Each side of the robot's forearm carries a toothed-belt drive that needs a guard. One design should fit both sides, so with two per robot we need 800 a year.

Datum: the wrist's bending axis on the forearm's milled side face, x forward, z outward. The face runs from x −312 to 48 and is 96 mm wide, with a half-round front and 20 mm rear corners. M4 threads, 9 mm deep, are at x −268, −114 and −42, y ±38.

Inside, pulleys 36 mm across stand 17 mm high at x 0 and at x −215 on one side, −160 on the other. The front pulley's end screw, 6 mm across and turning, reaches z 20.2. Belts stay within y ±18. On the side with the pulley at −215, the reducer's fixed flange, 86 mm across, stands 2 mm high round x 0; its screw heads reach z 6 and lie within 85 mm across.

Expect knocks, dust and people leaning on it; the outside should have no sharp edges.

Knocks and leaning call for a stiff shell rather than thin sheet. It is sand-cast in A356: 800 a year is too few to repay a pressure die. The hollow side faces down in the mould, with 2° of draft on the walls and a 9 mm rounded outer edge.

The outline follows the forearm's face, so the joint is flush. The cover is 25 mm high with 4 mm walls, which puts the inner roof at 21 mm. Over the turning end screw that would leave only 0.8 mm, too little for a rough cast surface. A milled relief, 12 mm across and 1.5 mm deep, raises the gap to 2.3 mm and keeps 2.5 mm of roof.

Round the reducer's flange the cast wall alone would leave only 0.9 mm, so a rough casting could foul it and not seat. A milled recess in the joint side, 89 mm across and 7 mm deep round x 0, clears the flange by 1.5 mm and leaves 3.2 mm of wall.

Six bosses grow from the side walls and stay outside the belts. Without draft their sides, 23 mm along the draw, would tear the sand; they have 2° as well, which widens them from 13 mm at the mouth to 14.6 mm at the roof. Their screws clamp 17 mm of metal and their heads lie below the surface. The shape is symmetrical about its length, so the same cover fits left and right.

The model, in FreeCAD:

```python
"""Side cover."""

import math
import FreeCAD as App
import Part
from FreeCAD import Vector

STOCK = 3
CLEAR = {3: 3.4, 4: 4.5, 5: 5.5, 6: 6.6, 8: 9, 10: 11, 16: 18}
FORE_REAR = -312
FORE_R = 48
REAR_R = 20
COVER_DEPTH = 25
COVER_WALL = 4
LID_STOCK, LID_GRIP = 2, 17
DRAFT = math.tan(math.radians(2))
SIDE_COVER_HOLES = [Vector(x, y, 0) for x in (-268, -114, -42) for y in (-38, 38)]


def outline(inset, z):
    """The cover's outline, moved inward: round in front, with two rounded corners at the rear."""
    r, rear, corner = FORE_R - inset, FORE_REAR + inset, REAR_R - inset
    x, y = rear + corner, r - corner
    k = corner * math.sqrt(0.5)
    return Part.Wire([
        Part.Arc(Vector(0, -r, z), Vector(r, 0, z), Vector(0, r, z)).toShape(),
        Part.LineSegment(Vector(0, r, z), Vector(x, r, z)).toShape(),
        Part.Arc(Vector(x, r, z), Vector(x - k, y + k, z), Vector(rear, y, z)).toShape(),
        Part.LineSegment(Vector(rear, y, z), Vector(rear, -y, z)).toShape(),
        Part.Arc(Vector(rear, -y, z), Vector(x - k, -y - k, z), Vector(x, -r, z)).toShape(),
        Part.LineSegment(Vector(x, -r, z), Vector(0, -r, z)).toShape(),
    ])


def crowned(inset, height, edge):
    """A drafted prism with its top edge rounded."""
    spread = (height + LID_STOCK) * DRAFT
    prism = Part.makeLoft([outline(inset, -LID_STOCK), outline(inset + spread, height)], True, True)
    return prism.makeFillet(edge, [e for e in prism.Edges if e.CenterOfMass.z > height - 0.01])


def boss_outline(r, z):
    """A boss round the origin that runs out along +y."""
    return Part.Wire([
        Part.Arc(Vector(-r, 0, z), Vector(0, -r, z), Vector(r, 0, z)).toShape(),
        Part.LineSegment(Vector(r, 0, z), Vector(r, 25, z)).toShape(),
        Part.LineSegment(Vector(r, 25, z), Vector(-r, 25, z)).toShape(),
        Part.LineSegment(Vector(-r, 25, z), Vector(-r, 0, z)).toShape(),
    ])


def rod(d, low, high, place=Vector(0, 0, 0)):
    return Part.makeCylinder(d / 2, high - low, place + Vector(0, 0, low))


# The room under a lid, less a boss on the wall for each screw
spread = (COVER_DEPTH + LID_STOCK) * DRAFT  # with draft, it widens from the mouth to the roof
boss = Part.makeLoft([boss_outline(6.5, -LID_STOCK), boss_outline(6.5 + spread, COVER_DEPTH)], True, True)
room = crowned(COVER_WALL, COVER_DEPTH - COVER_WALL, 5)
for hole in SIDE_COVER_HOLES:
    turn = 0 if hole.y > 0 else 180
    room = room.cut(boss.rotated(Vector(0, 0, 0), Vector(0, 0, 1), turn).translated(hole))

cover = crowned(0, COVER_DEPTH, 9).cut(room)

# The joint face and the counterbored M4 holes
cover = cover.cut(Part.makeBox(FORE_R - FORE_REAR + 6, 2 * FORE_R + 6, STOCK + 1,
                               Vector(FORE_REAR - 3, -FORE_R - 3, -STOCK - 1)))
for hole in SIDE_COVER_HOLES:
    cover = cover.cut(rod(8, LID_GRIP, COVER_DEPTH + 1, hole))
    cover = cover.cut(rod(CLEAR[4], -1, LID_GRIP + 1, hole))

# in the cast roof, over the turning head of the pulley's end screw
relief_top = COVER_DEPTH - COVER_WALL + 1.5
cover = cover.cut(rod(12, relief_top - STOCK, relief_top))

# in the mouth of the cast wall, round the reducer's fixed flange
cover = cover.cut(rod(89, -STOCK, 7))

result = cover
Part.show(result)
```
